Where the chromed rod of a hydraulic cylinder, 66.65 mm in diameter, leaves the body, something must guide it. The steel nut round it has a 72 mm bore, 37 mm deep from its lower end to a shoulder, and narrows to 67 mm above that; the rod must never rub on this steel. Side loads reach 113 kN here, at low speed and in oil. Plan for 1,500 pieces a year.

I fill the nut's bore with a bush of phosphor bronze, which can run against hard chrome under this load. It is turned from tube to 72.1 mm outside, 0.1 mm over the bore, and pressed in against the shoulder.

A thin bush closes in by nearly all of its interference. I therefore turn the inside to 66.85 mm and expect 66.75 mm once it is home. The rod then has 0.1 mm of play, and the steel above stands another 0.125 mm back all round.

The length is 36 mm, which leaves 1 mm at the open end for the nut's edge to be staked over. Between its 0.5 mm chamfers the bush carries 113,000 / (66.75 × 35) = 48 MPa.

CAD program (CadQuery, mm):

```python
"""Gland bearing."""

import cadquery as cq

ROD_D, CHROME = 66.6, 0.025  # as ground, and the plating that goes on it
RUN = 0.1  # play of a bronze bearing once it is pressed home
PRESS = 0.1  # interference of the bronze rings, which are thin and give way by all of it
STAKE = 1
EDGE = 0.5
GLAND_L = 65
BUSH_OD, BUSH_AT = 72, 28
BUSH_ID, BUSH_L = ROD_D + 2 * CHROME + RUN + PRESS, GLAND_L - BUSH_AT - STAKE

bore = BUSH_ID
outside = BUSH_OD + PRESS
height = BUSH_L
edge = EDGE

result = (
    cq.Workplane("XY")
    .circle(outside / 2)
    .circle(bore / 2)
    .extrude(height)
    .edges("%CIRCLE")
    .chamfer(edge)
)
```
